When a laboratory cabinet is pushed back to the wall, two of these parts high on its rear must touch before the refrigerant pipes do, and leave the condenser's warm air a way up. From the case's rear face and the top of its roof, the pipework reaches 28 mm out, a guard low on the cabinet meets the wall at 38 mm, each part has two M4 threads 84 mm apart and 10 mm down, a header overhangs at roof level to 0.8 mm out, and the condenser begins 104 mm down. A 150 N push at the door handle, 1153 mm above the guard's middle, can put 150 x 1153 / 1644 = 105 N on one part; 800 are needed a year, for dry room air.

The spacer's face has to lie 38 mm out, level with the lower guard, which keeps the wall 10 mm from the nearest pipe. A hat section reaches that far from a single strip of sheet, laser-cut and folded. Its open ends face up and down, so rising air passes through it as well as round it.

The strip is 29 mm high and fits under the header with 1 mm to spare. The hat is 63 mm wide outside; flanges bring it to 102 mm and carry 5 mm holes for the M4 screws.

A flat wall presses on the hat's two legs. The worst case is a bump in the wall that meets the middle of the face: 105 x 61.5 / 4 / (29 x 1.5² / 6) = 148 MPa in 1.5 mm sheet, below the 205 MPa at which 430 may yield. In 0.8 mm sheet it would be about 520 MPa, and the face could yield. Stainless 430 needs no paint in room air.

The part in build123d (millimetres):

```python
"""Wall spacer, upright as fitted. x = 0 is its own middle, y = 0 the case's front and z = 0 the floor;
the case's rear face lies at y = BACK and the top of its roof at z = ROOF."""

from math import radians, tan
from build123d import *

SKIN = 0.8
STIFF = 1.5
PLATE = 4
PASS = 4.5
DEPTH = 545
ROOF = 1832
BACK = DEPTH - SKIN
BUMPER_Y = 582
SPACER_W = 60
HAT_FLANGE = 21
SPACER_HOLES = [(s * (SPACER_W / 2 + 12), ROOF - 10) for s in (-1, 1)]


def push(face, axis, span, mode=Mode.ADD):
    """Extrudes a section along an axis."""
    plane = {"X": Plane.YZ.offset(span[0]), "Y": Plane.XZ.offset(-span[0]), "Z": Plane.XY.offset(span[0])}[axis]
    extrude(plane * face, span[1] - span[0], dir=getattr(Axis, axis).direction, mode=mode)


def slab(axis, span, size, places=((0, 0),), r=0, mode=Mode.ADD):
    """Rounds of one diameter, or rectangles of one size, at each place."""
    with BuildSketch(mode=Mode.PRIVATE) as section:
        with Locations(*places):
            if not isinstance(size, tuple):
                Circle(size / 2)
            elif r:
                RectangleRounded(*size, r)
            else:
                Rectangle(*size)
    push(section.sketch, axis, span, mode)


def cut(axis, span, size, places=((0, 0),), r=0):
    slab(axis, span, size, places, r, Mode.SUBTRACT)


def pierce(axis, at, size, places, r=0):
    """Holes through the sheet that lies at this coordinate."""
    cut(axis, (at - PLATE, at + PLATE), size, places, r)


def bent(points, radii):
    """Lines through the points, with an arc at each corner."""
    points = [Vector(p) for p in points]
    edges, at = [], points[0]
    for before, corner, after, r in zip(points, points[1:], points[2:], radii):
        a, b = (corner - before).normalized(), (after - corner).normalized()
        back = r * tan(radians(a.get_angle(b) / 2))
        if (corner - a * back - at).length > 0.001:
            edges.append(Edge.make_line(at, corner - a * back))
        at = corner + b * back
        edges.append(Edge.make_tangent_arc(corner - a * back, a, at))
    return edges + [Edge.make_line(at, points[-1])]


def fold(axis, span, points, t=SKIN, r=0):
    """Sheet with square bends of inside radius r, or else t; the metal lies left of the line through the points."""
    points, r = [Vector(p) for p in points], r or t
    lefts = [Vector(0, 0, 1).cross(b - a).normalized() * t for a, b in zip(points, points[1:])]
    other = [p + a + b for p, a, b in zip(points, [Vector(), *lefts], [*lefts, Vector()])]
    radii = [r + t if a.cross(b).Z > 0 else r for a, b in zip(lefts, lefts[1:])]
    ends = [Edge.make_line(points[k], other[k]) for k in (0, -1)]
    push(Face(Wire(bent(points, radii) + bent(other, [2 * r + t - q for q in radii]) + ends)), axis, span)


def both(half):
    """A symmetric outline from one half."""
    return half + [(-u, v) for u, v in reversed(half)]


def bumper(half, y, span, screws):
    """A hat behind the case. It meets the wall before any pipe does, and keeps the condenser's air gap."""
    fold("Z", span, both([(-half - HAT_FLANGE, y), (-half, y), (-half, BUMPER_Y - STIFF)]), STIFF)
    pierce("Y", y, PASS + 0.5, screws)


with BuildPart() as spacer:
    bumper(SPACER_W / 2, BACK, (ROOF - 30, ROOF - 1), SPACER_HOLES)

result = spacer.part
```
